The skirt covers the right side of a corridor robot's base. Datum: the floor at the robot's centre, x to the rear, y to the right, z up.

Its foot is at z = 84, above a bumper. There the outside follows |(x + 8)/317|^2.8 + |y/268|^2.8 = 1. From z = 310 up it is a cylinder of 246 mm radius. The flare between is yours; the front panel and rear hatch will copy it. Both meet you on the upright plane y = 96 + x tan 8°.

A lidar looks out between z = 368 and 402, from the front round to about x = 60. A collar fills the space above this slot as far back as x = 38. Behind it you rise to z = 426, 1 mm under the body.

A speaker sits inside, 27 degrees round from the front, at z = 331. A light strip beside the front edge needs a lead hole at y = 72, z = 200. Ribs bonded inside will hold the skirt. Shoes will kick it. 800 a year.

This is a large, plain shell with a visible outside, so I vacuum form it in ABS into a hollow tool, which makes the outer face true where it meets the panels. The sheet starts at 6 mm: with the tool's end walls it stretches from about 0.17 to 0.36 m², which leaves the 3 mm wall as a mean. A 3 mm sheet would leave about 1.5 mm, too little for shoes. The foot lies in the tool's deepest corner, where the sheet thins most, so a plug pushes the hot sheet in first, and the wall there is still to be measured on the first skirts. A mould of this size would be hard to pay back at 800 a year.

The tool opens square to the seam plane. Because that plane is turned by 8 degrees, the front and rear edges at the foot have about 11 and 13 degrees of draft; opened straight sideways, the front edge would have about 3.

The flare runs in one smooth curve from the wide foot to the round neck, with no undercut. The upright band below z = 104 gives a flat landing for the foot rib.

After forming, the slot is routed with a round end of 17 mm radius, which leaves no sharp corner to crack. The speaker gets 45 drilled holes of 5 mm at 9 mm pitch, and the strip's lead one more.

CAD program (CadQuery, mm):

```python
"""Right skirt."""

import math
import cadquery as cq

UP, DOWN = cq.Vector(0, 0, 1), cq.Vector(0, 0, -1)
FAR = 800                                         # reaches past everything
SKIRT = ((104, -325, 309, 268, 2.8, 2.8), (140, -311, 296, 265, 2.65, 2.65), (180, -292, 280, 261, 2.5, 2.5),
         (230, -265, 259, 254, 2.25, 2.25), (270, -251, 249, 248, 2.05, 2.05), (310, -246, 246, 246, 2, 2),
         (440, -246, 246, 246, 2, 2))
WALL = 3
SEAM = 1
SKIRT_FOOT, CREASE, NECK_TOP, NECK_R = 84, SKIRT[0][0], 426, SKIRT[-1][3]
SKIRT_SEAM_Y, SKIRT_SEAM_TURN = 96, 8             # the skirts' edges lie on a plane that opens toward the rear
SLOT_FLOOR, SLOT_ROOF, SLOT_END = 368, 402, 80    # lidar slot; its end is measured along the seam plane
COLLAR_END = 38
GRILLE_Z, GRILLE_ROWS, GRILLE_ANGLE, GRILLE_COLUMNS, GRILLE_PITCH, GRILLE_D = 276, 9, 202, 5, 9, 5
STRIP_LEAD = (-72, 200)                           # y, z of the hole for a strip's lead
BUMPER_FOOT = 64


def row_at(rows, z):
    """The row at height z, on curves that pass through the given rows and never overshoot them."""
    k = min(max(sum(row[0] <= z for row in rows) - 1, 0), len(rows) - 2)
    step = rows[k + 1][0] - rows[k][0]
    t = (z - rows[k][0]) / step

    def rate(j, i):
        j = min(max(j, 0), len(rows) - 2)
        return (rows[j + 1][i] - rows[j][i]) / (rows[j + 1][0] - rows[j][0])

    def slope(j, i):
        p, q = rate(j - 1, i), rate(j, i)
        return 2 * p * q / (p + q) if p * q > 0 else 0

    return [(1 + 2 * t) * (1 - t) ** 2 * rows[k][i] + t * t * (3 - 2 * t) * rows[k + 1][i]
            + step * t * (1 - t) * ((1 - t) * slope(k, i) - t * slope(k + 1, i)) for i in range(1, 6)]


def oval(angle, front, rear, half, full_front, full_rear):
    c, s = math.cos(math.radians(angle)), math.sin(math.radians(angle))
    n = full_rear if c > 0 else full_front
    r = (abs(2 * c / (rear - front)) ** n + abs(s / half) ** n) ** (-1 / n)
    return cq.Vector((front + rear) / 2 + r * c, r * s, 0)


def skin_point(rows, z, angle, inset=0):
    """Point and outward normal at height z, inset under the skin. Below the first row the skin is upright."""
    level = max(z, rows[0][0])
    row = row_at(rows, level)
    along = (oval(angle + 0.05, *row) - oval(angle - 0.05, *row)).normalized()
    out = cq.Vector(along.y, -along.x, 0)
    lean = (oval(angle, *row_at(rows, level + 1)) - oval(angle, *row)).dot(out)
    point = oval(angle, *row) - out * (inset * math.hypot(1, lean)) + UP * z
    return point, (out - UP * (lean * (z >= level))).normalized()


def skin_at(rows, y, z):
    """Point and normal at y and z on the front."""
    low, high = 270, 90
    for _ in range(30):
        angle = (low + high) / 2
        low, high = (angle, high) if skin_point(rows, z, angle)[0].y < y else (low, angle)
    return skin_point(rows, z, angle)


ANGLES = [6 * k for k in range(60)]


def ring(points):
    edge = cq.Edge.makeSpline(points, periodic=True, parameters=list(range(len(points) + 1)))
    return cq.Wire.assembleEdges([edge])


def skin_section(rows, z, inset=0):
    """The skin's section at z."""
    return ring([skin_point(rows, z, angle, inset)[0] for angle in ANGLES])


def skirt_skin(inset=0):
    high, count = SKIRT[-1][0], 16
    upper = cq.Solid.makeLoft([skin_section(SKIRT, CREASE + (high - CREASE) * k / count, inset) for k in range(count + 1)])
    lower = cq.Solid.extrudeLinear(skin_section(SKIRT, CREASE, inset), [], DOWN * (CREASE - BUMPER_FOOT))
    return cq.Workplane(obj=upper).union(cq.Workplane(obj=lower))


def bores(seats, d, depth, lead=0):
    """Holes that go in from each seat, a point and the way out of the skin."""
    return cq.Workplane(obj=cq.Compound.makeCompound(
        [cq.Solid.makeCylinder(d / 2, depth + lead, point - way * depth, way) for point, way in seats]))


TURN = math.radians(SKIRT_SEAM_TURN)
SEAM_PLANE = cq.Plane(origin=(0, -SKIRT_SEAM_Y, 0), xDir=(math.cos(TURN), -math.sin(TURN), 0),
                      normal=(-math.sin(TURN), -math.cos(TURN), 0))
GRILLE = [skin_point(SKIRT, GRILLE_Z + GRILLE_PITCH * row, GRILLE_ANGLE + math.degrees((column + row % 2 / 2) * GRILLE_PITCH / NECK_R))
          for row in range(GRILLE_ROWS) for column in range(GRILLE_COLUMNS)]
STRIP_HOLE = skin_at(SKIRT, *STRIP_LEAD)


def skirt_profile():
    """The left skirt, seen square to its seam plane."""
    radius = (SLOT_ROOF - SLOT_FLOOR) / 2
    collar = SEAM_PLANE.toLocalCoords(cq.Vector(COLLAR_END + SEAM, -NECK_R, 0)).x
    horn = (collar, SLOT_FLOOR + radius + math.sqrt(radius ** 2 - (collar - SLOT_END + radius) ** 2))
    return (
        cq.Workplane(SEAM_PLANE)
        .polyline([horn, (collar, NECK_TOP), (FAR, NECK_TOP), (FAR, SKIRT_FOOT), (-FAR, SKIRT_FOOT),
                   (-FAR, SLOT_FLOOR), (SLOT_END - radius, SLOT_FLOOR)])
        .threePointArc((SLOT_END, SLOT_FLOOR + radius), horn)
        .close()
    )


def make_left_skirt():
    """It is turned so that its seam plane is square to y."""
    return (
        skirt_profile()
        .extrude(FAR / 2)
        .intersect(skirt_skin())
        .cut(skirt_skin(WALL))
        .cut(bores([*GRILLE, STRIP_HOLE], GRILLE_D, 2 * WALL, WALL))
        .rotate((0, 0, 0), (0, 0, 1), SKIRT_SEAM_TURN)
    )


result = make_left_skirt().mirror("XZ")
```
